Three racks, 120° apart round a gripper's centre, must move in step through one gear that swings about 80° to and fro. The racks have module 1.5 and a 20° pressure angle, are 12 mm high, and their pitch lines pass 36 mm from the axis; if one jaw is blocked its rack takes 2,114 N while the other two drive with 1,057 N each. The gear turns on two 6808 bearings (40 x 52 x 7 mm) on a fixed column, centred on the racks' mid-height, with a 4.5 mm ring of 43 mm outside diameter between their inner rings, and has 23 mm of height between the column's shoulder and a lid. It runs in grease, and 200 are made each year.

A pitch radius of 36 mm at module 1.5 gives 48 teeth. The root stress on a blocked rack is 2,114 / (12 × 1.5 × 0.405) = 290 MPa, and the flanks then bear 740 MPa. The gear is 42CrMo4, bought quenched and tempered to about 30 HRC, which carries both without further hardening. It is turned from hollow bar and hobbed.

The forces of the three racks add up to 1.5 × 2,114 = 3.2 kN on the axis. Two bearings share it, one let in from each side.

A web 4.5 mm thick separates the outer rings by the same distance as the ring between the inner ones. Its 49 mm bore clears that ring and still gives each outer ring a shoulder. Together they make the gear 18.5 mm high, so it overlaps the 12 mm racks on both sides.

Between the bearing seats and the tooth roots 8.1 mm of steel remains. Both seats are ground in one holding, so they share one axis.

CAD program (FreeCAD, mm):

```python
"""Pinion."""

import math
import FreeCAD as App
import Part
from FreeCAD import Vector

LEAD = 0.5  # lead-in chamfer of bores, seats and shafts
MODULE, PINION_TEETH, PRESSURE_ANGLE, BACKLASH = 1.5, 48, 20, 0.05
TOOTH_PITCH, DEDENDUM, ROOT_FILLET = math.pi * MODULE, 1.25 * MODULE, 0.2 * MODULE
PITCH_R = PINION_TEETH * MODULE / 2
MAIN_D = 52
MAIN_W = 7
MAIN_SEAT_D = MAIN_D - 0.02  # N6; one bearing from each side against the pinion's web
WEB_D, WEB_T, PINION_LEAD = 49, 4.5, 1
PINION_H = 2 * MAIN_W + WEB_T


def spun(profile):
    """The solid that a closed profile of (radius, z) sweeps about z."""
    points = [Vector(r, 0, z) for r, z in profile]
    face = Part.Face(Part.makePolygon(points + points[:1]))
    return face.revolve(Vector(0, 0, 0), Vector(0, 0, 1), 360)


def pinion_gap():
    """One gap of the pinion, between two involutes about +x."""
    def involute(r):
        angle = math.acos(PITCH_R * math.cos(math.radians(PRESSURE_ANGLE)) / r)
        return math.tan(angle) - angle

    radii = [PITCH_R + k * DEDENDUM / 2 for k in range(-2, 3)]
    half = (TOOTH_PITCH + BACKLASH) / 4 / PITCH_R - involute(PITCH_R)
    left = [Vector(r * math.cos(half + involute(r)), r * math.sin(half + involute(r)), 0) for r in radii]
    curve = Part.BSplineCurve()
    curve.interpolate(left)
    flank = curve.toShape()

    def fillet_centre(u):
        t = flank.tangentAt(u)
        return flank.valueAt(u) + Vector(t.y, -t.x, 0) * ROOT_FILLET

    # The root fillet's centre lies ROOT_FILLET from both the flank and the root line
    root_x = left[0].x
    low, high = curve.FirstParameter, (curve.FirstParameter + curve.LastParameter) / 2
    for _ in range(50):
        u = (low + high) / 2
        if fillet_centre(u).x < root_x + ROOT_FILLET:
            low = u
        else:
            high = u
    centre = fillet_centre(u)
    on_flank = flank.valueAt(u)
    on_root = Vector(root_x, centre.y, 0)
    middle = (on_flank - centre) + (on_root - centre)
    middle.normalize()

    left_flank = curve.toShape(u, curve.LastParameter)
    left_fillet = Part.Arc(on_flank, centre + middle * ROOT_FILLET, on_root).toShape()
    right_flank, right_fillet = [e.mirror(Vector(0, 0, 0), Vector(0, 1, 0)) for e in (left_flank, left_fillet)]
    root = Part.makeLine(on_root, Vector(on_root.x, -on_root.y, 0))
    tip = Part.makeLine(Vector(left[-1].x, -left[-1].y, 0), left[-1])
    return Part.Face(Part.Wire([left_flank, left_fillet, root, right_fillet, right_flank, tip]))


outer_r = PITCH_R + MODULE
seat_r = MAIN_SEAT_D / 2
blank = spun([
    (WEB_D / 2, MAIN_W),
    (seat_r, MAIN_W),
    (seat_r, LEAD),
    (seat_r + LEAD, 0),
    (outer_r, 0),
    (outer_r, PINION_H - PINION_LEAD),
    (outer_r - PINION_LEAD, PINION_H),
    (seat_r + LEAD, PINION_H),
    (seat_r, PINION_H - LEAD),
    (seat_r, PINION_H - MAIN_W),
    (WEB_D / 2, PINION_H - MAIN_W),
])

gap = pinion_gap().extrude(Vector(0, 0, PINION_H + 2)).translated(Vector(0, 0, -1))
gaps = [gap.rotated(Vector(0, 0, 0), Vector(0, 0, 1), i * 360 / PINION_TEETH) for i in range(PINION_TEETH)]

result = blank.cut(gaps)
Part.show(result)
```
